Flux from a solenoid's pole must return round the outside of its coil to two flux plates at the foot. This part carries it and covers the coil. Depths count down from the pole's upper end.

- Pole: 5.8 x 2.8 mm; the part must touch its end. The gap below it, 0.2 mm when open, then carries about 6 µWb (estimate).
- Coil: 12.07 x 9.07 mm over its tape. Its bobbin's flanges are 12.06 x 9.06 mm with 1.1 mm corners; the upper one ends level with the pole, its upper edge rounded to 1.03 mm; the lower one lies from 12.8 to 14.4 mm and can take a fastening on its long sides.
- Flux plates: 12.1 x 9.1 mm, from 14.4 to 16.8 mm, where the plastic pilot body begins.
- Connector: starts 6.6 mm from the axis on one short side. A tongue 5.8 mm wide and the wire ends pass out to it above the plates. Live 24 V pins stand just outside, up to 10.7 mm.
- Indoor air, 0 to 45 °C.
- Yearly need: 200,000.

I deep draw the can from DC01, a soft steel that carries flux well and stands the several draws that a 17 mm deep, 10 mm wide cup takes. Nickel plating keeps it from rusting.

The wall is 0.4 mm. The tightest place for the flux is the closed end, where it leaves the pole's 16.3 mm outline: 16.3 x 0.4 = 6.5 mm², so the open gap's 6 µWb gives 0.9 T. Soft steel carries over 1.5 T, which leaves room for leakage. With the inside at 12.2 x 9.2 mm, the can ends 6.5 mm from the axis, 0.1 mm short of the connector.

It is 16.65 mm deep inside and stops 0.15 mm above the pilot body. So the pilot body never holds it off the pole, and it still covers nearly all the height of the flux plates. The bobbin's upper flange, level with the pole, could hold it off, so the pole must not be pressed in below that flange.

A notch 6 mm wide lets out the tongue and wire ends, and runs up past the live pins. Two dimples on each long side, 0.2 mm deep, are staked into the bobbin's lower flange once the can is on.

CAD program (build123d, mm):

```python
"""Can, closed end up. Z is the pole's axis and counts up, with the pole's upper end at Z = 28.6; the connector lies toward +X."""

from build123d import *

CUT = Mode.SUBTRACT
PILOT_W = 10
PILOT_Z = (0.7, 11.8)
CAN_L, CAN_EDGE, CAN_TOP, CAN_R, CAN_T = 13, PILOT_Z[1] + 0.15, 29, 1.5, 0.4
DIMPLE_X, DIMPLE_Z, DIMPLE_D, DIMPLE_DEPTH = 2.8, 14.9, 1.3, 0.2
CAN_NOTCH = [(-3, 10, 0.5), (3, 10, 0.5), (3, 18, 0.5), (-3, 18, 0.5)]


def rounded(corners):
    """A flat outline from (x, y, radius) corners."""
    with BuildSketch() as outline:
        Polygon(*[c[:2] for c in corners], align=None)
        for x, y, radius in corners:
            fillet(outline.vertices().sort_by_distance((x, y, 0))[0], radius)
    return outline.sketch


CAN_INSIDE = (CAN_L - 2 * CAN_T, PILOT_W - 2 * CAN_T)


def dimples(side):
    """The four stakes that hold the can on the bobbin, from a face at that distance from the middle."""
    with BuildPart() as stakes:
        with BuildSketch(Plane.XZ.offset(side)):
            with Locations((-DIMPLE_X, DIMPLE_Z), (DIMPLE_X, DIMPLE_Z)):
                Circle(DIMPLE_D / 2)
        extrude(amount=-DIMPLE_DEPTH)
        mirror(about=Plane.XZ)
    return stakes.part


def can_form(inset=0, low=CAN_EDGE):
    """The can as a solid, to its outside or, with the wall as inset, to its inside."""
    with BuildPart() as form:
        with BuildSketch(Plane.XY.offset(low)):
            Rectangle(CAN_L - 2 * inset, PILOT_W - 2 * inset)
        extrude(amount=CAN_TOP - inset - low)
        fillet(form.edges().filter_by_position(Axis.Z, low + 1, CAN_TOP), CAN_R - inset)
    return form.part


def can_blank():
    with BuildPart() as can:
        add(can_form())
        add(can_form(CAN_T), mode=CUT)
        with BuildSketch(Plane.YZ):  # way out for tongue and wire ends
            add(rounded(CAN_NOTCH))
        extrude(amount=CAN_L, mode=CUT)
    return can.part


with BuildPart() as can:
    add(can_blank())
    add(dimples(CAN_INSIDE[1] / 2))
    add(dimples(PILOT_W / 2), mode=CUT)

result = can.part
```
